Two of the four rotors on our 39 g indoor quadcopter turn anticlockwise, seen from above. Design their propeller; we need 60,000 a year.

It goes straight on the motor's 0.8 mm steel shaft, which stands 6.0 mm above the can and has a 0.3 mm chamfer at its tip. A bush rises 0.4 mm above the can. A rubber ring with a 4.7 mm bore and 6.7 mm outside surrounds the shaft up to 1.9 mm above the can. The guard's inside is 30.7 mm from the shaft at its nearest, and the next shaft is 67 mm away. Stay below 13 mm above the can.

In hover it must give 0.096 N for no more than 0.6 mN m, and flat out 0.17 N at about 24,000 rpm. The motor starts with 1.7 mN m. Teachers must be able to lever it off and press on a new one. It will hit walls and curtains.

Slow, wide blades suit 0.096 N, but torque rises with diameter, so I stop at 48 mm, where I estimate 0.53 mN m at 17,900 rpm. PA6 bends in a knock where a stiffer plastic would snap, and injection moulding gives the twisted, cambered blade in one shot.

Pitch falls from 38 degrees near the hub to 18 at the tip, because the tip moves faster through the same air. The blades are 0.7 to 0.65 mm thick, with 0.2 mm edges that the mould can still fill. At 24,000 rpm a 0.09 g blade pulls about 7 N on a root of 2.8 mm², only 2.5 MPa.

The hub is 3.5 mm across and turns inside the rubber ring. Its 0.76 mm bore grips 4 mm of shaft, above a flared lead-in. An estimated 30 N of grip, at 0.4 mm radius, holds 12 mN m. The bore's blind end meets the shaft's tip and keeps the hub 0.6 mm off the bush.

CAD program (CadQuery, mm):

```python
"""Anticlockwise propeller. The shaft runs up the z axis; the top of the can is at z = 21.4 (MOTOR_TOP), not at 0."""

import math
import cadquery as cq

MOTOR_L = 16
MOTOR_Z = 5.4
SHAFT_D = 0.8
SHAFT_OUT = 6
MOTOR_TOP = MOTOR_Z + MOTOR_L
SHAFT_TOP = MOTOR_TOP + SHAFT_OUT
BLADE = [(1, 1.2, -1.3, 46, 25.8), (2.5, 1.7, -2.2, 38, 25.8), (5, 2.4, -3.2, 30, 25.9), (9, 2.9, -3.9, 24.5, 26), (13, 3, -3.9, 22, 26.1), (17, 2.8, -3.4, 20, 26.2),
         (20.5, 2.3, -2.6, 19, 26.2), (22.8, 1.8, -1.9, 18, 26.2), (24, 1.1, -1.1, 18, 26.2)]
BLADE_T, CAMBER, TIP_ROUND = (0.7, 0.65), 0.04, 0.7      # thickness at the root and at the tip; the edges keep the 0.2 that the mould fills
FOIL = [(0, 0.32), (0.06, 0.76), (0.3, 1), (0.65, 0.96), (0.86, 0.76), (1, 0.32)]       # shares of the chord from the leading edge, and of the thickness
HUB_R, HUB_Z, HUB_TOP = 1.75, 22.4, 29
HUB_GRIP, HUB_LEAD = 0.04, 0.7


def tan(degrees):
    return math.tan(math.radians(degrees))


def between(rows, s):
    """The row at s, on curves that pass through the rows and never overshoot them."""
    k = max(0, min(len(rows) - 2, sum(r[0] <= s for r in rows) - 1))
    a, b = rows[k], rows[k + 1]
    h = b[0] - a[0]
    t = (s - a[0]) / h

    def slope(i, c):
        p, q = ((rows[j + 1][c] - rows[j][c]) / (rows[j + 1][0] - rows[j][0]) for j in (max(i - 1, 0), min(i, len(rows) - 2)))
        return 2 * p * q / (p + q) if p * q > 0 else 0

    return [(1 + 2 * t) * (1 - t) ** 2 * a[c] + t * (1 - t) ** 2 * h * slope(k, c) + t * t * (3 - 2 * t) * b[c] + t * t * (t - 1) * h * slope(k + 1, c) for c in range(1, len(a))]


BLADE_STATIONS = (1, 1.8, 2.8, 4, 5.5, 7.5, 10, 12.5, 15, 17.5, 19.5, 21, 22.2, 23.1, 23.7, 24)


def foil(r, hand, side=0):
    """The blade's back (side 1), camber line (0) or face (-1) at radius r, from the leading to the trailing edge."""
    lead, trail, pitch, z = between(BLADE, r)
    thick = (BLADE_T[0] + (BLADE_T[1] - BLADE_T[0]) * r / BLADE[-1][0]) / math.cos(math.radians(pitch))
    chord, edge, fullness = lead - trail, FOIL[-1][1], min(1, (BLADE[-1][0] + 0.1 - r) / TIP_ROUND)
    return [cq.Vector(r, hand * (lead - s * chord), z + (lead - s * chord) * tan(pitch) + 4 * CAMBER * chord * s * (1 - s) + side * (edge + (share - edge) * fullness) * thick / 2) for s, share in FOIL]


def propeller(hand):
    sections = []
    for r in BLADE_STATIONS:
        back, face = foil(r, hand, 1), foil(r, hand, -1)
        skins = [cq.Edge.makeSpline(points, parameters=[math.sqrt(s + 0.02) for s, _ in FOIL]) for points in (back, face)]
        sections.append(cq.Wire.assembleEdges([skins[0], cq.Edge.makeLine(back[-1], face[-1]), skins[1], cq.Edge.makeLine(face[0], back[0])]))
    blade = cq.Workplane(obj=cq.Solid.makeLoft(sections))

    hub = (
        cq.Workplane("XZ")
        .moveTo(0, HUB_Z)
        .lineTo(HUB_R - 0.1, HUB_Z)
        .lineTo(HUB_R, HUB_Z + 2)
        .lineTo(HUB_R, HUB_TOP - (HUB_R - 0.2))
        .tangentArcPoint((0.2, HUB_TOP), relative=False)
        .lineTo(0, HUB_TOP)
        .close()
        .revolve(360, (0, 0, 0), (0, 1, 0))
    )

    bore = cq.Workplane("XY", origin=(0, 0, HUB_Z)).circle((SHAFT_D - HUB_GRIP) / 2).extrude(SHAFT_TOP - HUB_Z)     # the shaft's end stops it clear of the motor
    lead_in = cq.Workplane(obj=cq.Solid.makeCone(SHAFT_D / 2 + 0.3, (SHAFT_D - HUB_GRIP) / 2, HUB_LEAD, pnt=cq.Vector(0, 0, HUB_Z)))
    recess = cq.Workplane("XY", origin=(0, 0, HUB_TOP)).circle(SHAFT_D / 2).extrude(-0.3)

    return (
        hub.union(blade)
        .union(blade.rotate((0, 0, 0), (0, 0, 1), 180))
        .cut(bore)
        .cut(lead_in)
        .cut(recess)
    )


result = propeller(1)
```
